Inside the nose of a drone's battery, a carrier must hold the thumb catch that locks the battery to the aircraft, and keep rain that enters round the thumb paddle away from cells and circuit board; 240 are needed a year. From the catch's 3 x 20 mm spring pin, y aft and z up: the board's top lies at z = -8.4, with 2.2 mm screws at (±36, y 6), the battery socket's top at z = -6, and the case's nose, 2 mm thick, has a notch 27 to 29 mm wide up to z = 6. The catch is 10 mm wide with a paddle 48 mm across that slopes up from z = 48 to 64, swings 4° and carries a spring 6.5 mm across at z = 28, from y = 1 and 11.5 mm long when fitted, while a jolt pulls its hook forward with 90 N at z = -3.

A well with a sloping funnel, a pin bore, a spring pocket and stops would take several slides in a mould. At 240 a year I sinter it from PA12 in one piece, with no tooling.

The well has 1.6 mm walls and leaves 0.3 mm on each side of the catch. It widens to 50.6 mm under the paddle, so any water falls into it. Its floor passes just above the socket and runs out at the nose, where a block closes the case's notch. The outside follows the case's inner face with a 0.1 mm gap for a bead of sealant. Sealant must also stop both ends of the pin: it is slotted and hollow, and its bore runs out through the well's walls above the board. And it must bed the socket: the water runs out across the 0.1 mm gap between the socket's top and the well's floor, which leads back to the board.

Pin and hook lie almost in line, so the 90 N pull hardly turns the catch. It goes from a solid block round the pin through two wings to posts 6.5 mm across on the board, where the screws hold them.

A pocket behind the well seats the spring. A rest under the hook and a stop behind the stem set both ends of the 4° swing.

CAD program (build123d, mm):

```python
"""Catch carrier. A well round the catch, sealed to the case: rain that passes the paddle runs out at the nose, and never reaches board or cells.
The catch's pin lies along x at y = -56, z = 372."""

import functools
import math
from types import SimpleNamespace as Sizes
from build123d import *

PLATE_T = 2
WALL, DRAFT = 2, math.tan(math.radians(0.75))
INSIDE_R = WALL / 2
DECK_Z = 353
ARM = Sizes(half=15, high=16, corner=7, pivot=20, eye=7, pin=6, knuckle=7.4, fork=9.05, blend=2.5, shoulder=13, stop=152.5, ramp=20.5,
            lever=(-13, -18), lever_pin=3, lug=3, lug_half=4.5, back=3.5, tail=-38, catch=6, tooth=4.5, bite=2.5, wedge=0.12, take_up=0.9,
            play=0, opens=10, spring_x=-24, spring_d=6.5, spring_seats=(2.5, 2), keeper=23, keeper_half=5.5, keeper_m=2.5, keeper_holes=(14.5, 19.5))
PACK_HALF = 47
PACK_TAIL = 158
PACK_Z, PACK_TOP = DECK_Z + PLATE_T, 436
PACK_SLOPE = [(-101, 409), (-62, PACK_TOP)]  # y, z
PACK_BOARD_Z = 362
CARRIER_SCREWS = [(-36, -50), (36, -50)]
PLUG_HALF = 13
PLUG_Z = (358, 366)
CATCH_PIVOT, CATCH_OPENS, CATCH_SPRING_Z, CATCH_PIN_L = (-56, 372), 4, 400, 20
CATCH_SEAT, WELL_WALL = 1, 1.6
BOARD_T = 1.6
PX = (1, 0, 0)
PY = (0, 1, 0)
NY = (0, -1, 0)
UP = (0, 0, 1)
CUT, KEEP = Mode.SUBTRACT, Mode.INTERSECT


def outline(points):
    """A face through the corners (x, y) or (x, y, radius)."""
    corners, edges = [], []
    for k, p in enumerate(points):
        here, r = Vector(*p[:2]), p[2] if len(p) > 2 else 0
        a, b = ((Vector(*q[:2]) - here).normalized() for q in (points[k - 1], points[(k + 1) % len(points)]))
        half = math.radians(a.get_angle(b)) / 2
        reach = r / math.tan(half)
        corners.append([here + a * reach, here + (a + b).normalized() * (r / math.sin(half) - r), here + b * reach] if r else [here])
    for this, following in zip(corners, corners[1:] + corners[:1]):
        if len(this) > 1:
            edges.append(Edge.make_three_point_arc(*this))
        if (following[0] - this[-1]).length > 1e-6:
            edges.append(Edge.make_line(this[-1], following[0]))
    return Face(Wire(edges))


def both(half):
    """The outline that is symmetric about x = 0."""
    return outline(half + [(-p[0], *p[1:]) for p in half[::-1] if p[0]])


def oblong(xs, ys, r=0):
    return outline([(xs[0], ys[0], r), (xs[1], ys[0], r), (xs[1], ys[1], r), (xs[0], ys[1], r)])


def about(middle, half):
    return middle - half, middle + half


def pad(face, span, plane=Plane.XY, mode=Mode.ADD):
    """Extrudes a sketch between two offsets of a plane."""
    extrude(plane.offset(span[0]) * face, amount=span[1] - span[0], dir=plane.z_dir, mode=mode)


def block(xs, ys, zs, r=0, mode=Mode.ADD):
    pad(oblong(xs, ys, r), zs, mode=mode)


def rod(at, along, d, length, mode=Mode.ADD, to=None):
    """A cylinder, or a cone that ends at the diameter `to`."""
    plane = Plane(at, z_dir=along)
    add(Solid.make_cone(d / 2, to / 2, length, plane) if to else Solid.make_cylinder(d / 2, length, plane), mode=mode)


def hole(at, along, d, depth):
    rod(at, along, d, depth, CUT)


def tapered(first, second, mode=Mode.ADD):
    """A drafted body between two like sketches."""
    add(Solid.make_loft([first.outer_wire(), second.outer_wire()], ruled=True), mode=mode)


PADDLE_PLANE = Plane((0, *PACK_SLOPE[1]), x_dir=PX, z_dir=(0, PACK_SLOPE[0][1] - PACK_TOP, PACK_SLOPE[1][0] - PACK_SLOPE[0][0]))


def lever_inside(h):
    """The inner face of another latch's lever; that latch uses the same spring, and sets its fitted length."""
    return h.lever[1] - h.lug - 0.1 - h.take_up


def spring_length(h):
    return -lever_inside(h) - h.half + sum(h.spring_seats)


def pack_plan(inset):
    return both([(0, -94 + 1.09 * inset, 70 - inset), (PACK_HALF - inset, -74 + 0.66 * inset, 10 - inset), (PACK_HALF - inset, PACK_TAIL - inset, 8 - inset)])


@functools.cache
def pack_body(inset):
    i, z, y0, z1 = inset, PACK_Z + WALL, PACK_SLOPE[0][0], PACK_TOP
    with BuildPart() as body:
        tapered(Pos(0, 0, z - i) * pack_plan(i), Pos(0, 0, z + 90) * pack_plan(i + 90 * DRAFT))
        split(bisect_by=PADDLE_PLANE.offset(-i), keep=Keep.BOTTOM)
        brow = body.faces().sort_by(Axis(PADDLE_PLANE.origin, PADDLE_PLANE.z_dir))[-1]
        fillet([edge for edge in brow.edges() if edge.center().Z < z + 89], 6 - i)  # the slope blends into the nose
        side = [(y0, 340), (165 - i, 340), (165 - i, 420), (155 - i / 2, z1 - i, 6 - i), (y0, z1 - i)]
        pad(outline(side), (-60, 60), Plane.YZ, KEEP)
        for s in (-1, 1):  # rounded top edges
            edge = [(50 - i, 420), (44.8 - 0.7 * i, z1 - i - 0.3, 5 - i), (30, z1 - i + 0.6), (30, 450), (60, 450)]
            pad(outline([(s * p[0], *p[1:]) for p in edge]), (-170, 110), Plane.XZ, CUT)
        tapered(Pos(0, 0, z1 - i - 1) * oblong(about(0, 32 - i / 2), (-8 + i / 2, 140 - i / 2), 10),
                Pos(0, 0, z1 + 4 - i) * oblong(about(0, 27 - i / 2), (-3 + i / 2, 135 - i / 2), 5))  # stiffening panel
        fillet(body.edges(Select.NEW), INSIDE_R + i)
        fillet(body.faces().sort_by(Axis.Z)[-1].edges(), INSIDE_R + WALL - i)
    return body.part


(y, z), top = CATCH_PIVOT, PACK_BOARD_Z + BOARD_T
floor, back = PLUG_Z[1] + 0.1 + WELL_WALL, y + 6
seat = y + 2 - CATCH_SEAT + spring_length(ARM)

def well(w):
    with BuildPart() as room:
        pad(both([(5.3 + w, floor - w), (5.3 + w, 406 - 0.4 * w), (25.3 + w, 426 - 0.4 * w), (25.3 + w, 445)]), (40, 100), Plane.XZ)
        side = [(-100, 360), (back + w, 360), (back + w, 418 + 0.3 * w), (y + 0.5 + w, 428 + 0.3 * w), (y + 0.5 + w, 445), (-100, 445)]
        pad(outline(side), (-30, 30), Plane.YZ, KEEP)
    return room.part
outside, inside = well(WELL_WALL), well(0)
with BuildPart() as carrier:
    add(outside)
    block(about(0, PLUG_HALF + 3), (-100, -81), (floor - WELL_WALL, 380))  # shuts the notch in the case
    for s in (-1, 1):
        wing = [(5.3, z - 4.4), (36, z - 4.4), (36, top + 9.5), (32, top + 9.5), (26, z + 4), (5.3, z + 4)]
        pad(outline([(s * x, v) for x, v in wing]), (-y - 9, -y - 3), Plane.XZ)
    for x, v in CARRIER_SCREWS:
        rod((x, v, top), UP, 6.5, 9.5)
        hole((x, v, top), UP, 2.5, 9.5)
    block(about(0, CATCH_PIN_L / 2), (y - 4, y + 9), (z - 4.4, z + 4))
    rod((0, back, CATCH_SPRING_Z), PY, 10.5, seat + WELL_WALL - back)
    add(inside, mode=CUT)
    add(pack_body(WALL + 0.1), mode=KEEP)
    block((-3, 3), (y - 16, y - 12), (floor, z - 1.8))  # rest of the hook
    block((-5.3, 5.3), (y + 2 + 40 * math.tan(math.radians(CATCH_OPENS)), back), (z + 37, z + 40))  # stop
    hole((0, seat, CATCH_SPRING_Z), NY, ARM.spring_d + 0.6, seat - back)
    hole((-CATCH_PIN_L / 2, y, z), PX, 3, CATCH_PIN_L)  # for a spring pin ISO 8752

result = carrier.part
```
